Each shelf of a trolley-like rack is a 1.2 mm stainless sheet, 760 x 500 mm, that would sag under 50 kg of boxes. The part wanted here runs lengthwise under the sheet's middle and hands the load to two square tubes across the ends, whose inner faces are 690 mm apart. The shelf's edges hang 18.8 mm below the underside of the sheet, and nothing may show beneath them or catch on a box below. The rack is welded, passivated as a whole and wiped with alcohol in clean rooms. Three shelves per rack make 600 pieces a year.

With 490 N spread over 690 mm, the middle sees 42 N m. A flat bar on edge in the 18.8 mm of height would weigh some 40% more for the same stiffness, so I fold a top hat from the same 1.2 mm 304 as the shelf, which also welds to it without mixing metals.

The hat is 16 mm high and stays inside the shelf's edge. Its legs are 64 mm apart, and two 15 mm brims lie flat against the sheet, where short welds hold them. Even without the shelf's help, its second moment of about 6,000 mm⁴ keeps the stress near 70 MPa and the sag under 2 mm.

It is 689.8 mm long, so it drops between the end tubes with 0.1 mm at each end and can be welded to them without filling a gap. Four straight bends and two round holes keep it cheap; without the holes it wouldn't be fit to be passivated. The end tubes shut the hollow between hat and sheet, acid creeps in between the short welds, and from a hat without holes neither it nor the rinsing water could run out again. So the hat's flat underside has two 8 mm holes on its middle line, one 30 mm from each end. They are cut with the blank, and plugged once the rack is rinsed and dry; the plugs' heads have 2.8 mm of height before they show beneath the shelf's edge.

The model, in build123d:

```python
"""Stiffener, drawn upside down: the brims' faces that lie against the underside of the shelf's sheet are on z = 0, and x runs along the shelf from its middle."""

from build123d import *

RACK_L = 760
RACK_R = 26
SHELF_T = 1.2
POST_X = RACK_L / 2 - RACK_R
CROSS_W = 18
STIFFENER_L, STIFFENER_W, STIFFENER_H, STIFFENER_BRIM = 2 * POST_X - CROSS_W - 0.2, 64, 16, 15
DRAIN_D, DRAIN_IN = 8, 30  # holes that let acid and rinsing water out, and their way in from each end; plugged when the rack is dry


def folded(points, t, r):
    """The section of a bent sheet t thick: its middle line runs through the points, and its bends have the inner radius r."""
    with BuildSketch() as section:
        with BuildLine():
            FilletPolyline(*points, radius=r + t / 2)
        trace(line_width=t)
    return section.sketch


def hat(span, high, brim, t):
    """A top-hat section that stands on its brims: span between the middles of its legs, high over all."""
    half = [(span / 2, high - t / 2), (span / 2, t / 2), (span / 2 + brim, t / 2)]
    return folded([(-x, y) for x, y in half[::-1]] + half, t, t)


with BuildPart() as stiffener:
    extrude(Plane.YZ * hat(STIFFENER_W, STIFFENER_H, STIFFENER_BRIM, SHELF_T), amount=STIFFENER_L / 2, both=True)
    with Locations((DRAIN_IN - STIFFENER_L / 2, 0), (STIFFENER_L / 2 - DRAIN_IN, 0)):
        Hole(DRAIN_D / 2)

result = stiffener.part
```
